Design the intermediate shaft of a two-stage spur reducer for a mower's wheel. It takes torque from a gear mounted on it and drives the wheel's gear at 7:1.

All positions run outward from the inner face of the inboard bearing.
- Bearings: two 6002 (15 x 32 x 9, inner ring 20.4 outside), with 40 mm between their inner faces.
- Driven wheel gear: 91 teeth, module 1.5, profile shift -0.35, its axis 78 mm away, teeth from 2 to 20 mm.
- Mounted gear: 91 teeth, module 1.25, 13 mm wide, bore 16 with a keyway for a 5 mm key, from 25 to 38 mm. Its pinion meshes on the side away from the wheel gear.

Torque is 11 N m continuous and 22.4 N m peak, reversing, at 429 rpm in grease. The yearly need is 100.

A ratio of 7:1 on 78 mm centres means 13 teeth. Their root diameter is 16.8 mm, so a separate pinion would have no wall left round a 16 mm bore. The teeth are therefore cut on the shaft itself. A shift of +0.35 avoids undercutting and matches the gear's -0.35.

The shaft is turned from 16MnCr5, hobbed and case-hardened, and its seats are ground. Beside the teeth it measures 16.5 and 16.03 mm, both below the root, so the hob runs out freely at each end.

The teeth span 23.5 mm and overhang the wheel gear on both sides. Their outer end is the shoulder for the mounted gear, which is pressed on with 0.03 mm and keyed. The bearing seats are 15.01 mm.

At peak the tooth load is 22.4 / 0.00975 = 2.3 kN. With the mounted gear's own tooth force it bends the root section with about 27 N m, or 58 MPa.

The model, in CadQuery:

```python
"""Lay shaft. z runs outward, and the inner face of the inboard bearing lies at z = 16."""

import math
import cadquery as cq


def cos(degrees):
    return math.cos(math.radians(degrees))


def sin(degrees):
    return math.sin(math.radians(degrees))


def tan(degrees):
    return math.tan(math.radians(degrees))


def shaft_line(start, *steps, lead=0.5):
    """The (radius, z) line of a stepped shaft from steps (diameter, end), with a lead-in at each end, and at each shoulder where the diameter steps by 6 leads or more."""
    line, sizes = [], [0, *(d for d, _ in steps), 0]
    for k, (d, end) in enumerate(steps):
        line += [(d / 2 - lead, start), (d / 2, start + lead)] if d - sizes[k] >= 6 * lead else [(d / 2, start)]
        line += [(d / 2, end - lead), (d / 2 - lead, end)] if d - sizes[k + 2] >= 6 * lead else [(d / 2, end)]
        start = end
    return line


PRESS = 0.03
K5 = 0.01
KEYS = {3: (3, 1.8, 1.4), 4: (4, 2.5, 1.8), 5: (5, 3, 2.3), 6: (6, 3.5, 2.8), 8: (7, 4, 3.3)}  # DIN 6885 A by width: height, depth in shaft, in hub
BACKLASH = 0.08
PINION_TEETH = 13
SHIFT = 0.35
SECOND_MODULE = 1.5
REDUCER_FLOOR = 16
REDUCER_ROOF = 56
LAY_TEETH_Z = (17.5, 41)
LAY_KEY = (5, 16, 47.7, 12)


def tip_d(module, teeth, shift=0):
    return module * (teeth + 2 + 2 * shift)


LAY_SHAFT = shaft_line(7, (15 + K5, REDUCER_FLOOR), (16.5, LAY_TEETH_Z[0]), (tip_d(SECOND_MODULE, PINION_TEETH, SHIFT), LAY_TEETH_Z[1]), (16 + PRESS, REDUCER_ROOF), (15 + K5, 65))


def half_section(outside):
    """The section of a round piece from its outside (radius, z) line."""
    inside = [(0, outside[0][1]), (0, outside[-1][1])]
    return cq.Workplane("XZ").polyline([*outside, *reversed(inside)]).close()


def gear_outline(module, teeth, shift, z):
    """Involute teeth cut by a hob of 20 degrees, the first on +x."""
    pitch, pressure = module * teeth / 2, math.radians(20)
    base, tip, root = pitch * math.cos(pressure), pitch + module * (1 + shift), pitch - module * (1.25 - shift)
    middle = (base + tip) / 2

    def polar(r, angle):
        return r * cos(angle), r * sin(angle)

    def flank(r, side, turn):
        roll = math.acos(min(base / r, 1))
        half = (math.pi / 2 + 2 * shift * tan(20) - BACKLASH / module) / teeth + math.tan(pressure) - pressure - math.tan(roll) + roll
        return polar(r, turn + side * math.degrees(half))

    step = 360 / teeth
    outline = cq.Workplane("XY", origin=(0, 0, z)).moveTo(*flank(root, -1, 0))
    for k in range(teeth):
        turn = k * step
        outline = (
            outline.lineTo(*flank(base, -1, turn))
            .threePointArc(flank(middle, -1, turn), flank(tip, -1, turn))
            .threePointArc(polar(tip, turn), flank(tip, 1, turn))
            .threePointArc(flank(middle, 1, turn), flank(base, 1, turn))
            .lineTo(*flank(root, 1, turn))
            .threePointArc(polar(root, turn + step / 2), flank(root, -1, turn + step))
        )
    return outline.close()


def key_seat(width, shaft, z, length):
    """A DIN 6885 keyway in a shaft, on +x."""
    _, depth, _ = KEYS[width]
    return cq.Workplane("YZ", origin=(shaft / 2 - depth, 0, z)).slot2D(length, width, 90).extrude(depth + 1)


def tooth_gaps(module, faces):
    """The tooth gaps in a shaft's collar."""
    length = faces[1] - faces[0]
    teeth = gear_outline(module, PINION_TEETH, SHIFT, faces[0]).extrude(length)
    return cq.Workplane("XY", origin=(0, 0, faces[0])).circle(20).extrude(length).cut(teeth)


result = (
    half_section(LAY_SHAFT)
    .revolve(360, (0, 0, 0), (0, 1, 0))
    .cut(tooth_gaps(SECOND_MODULE, LAY_TEETH_Z))
    .cut(key_seat(*LAY_KEY))
)
```
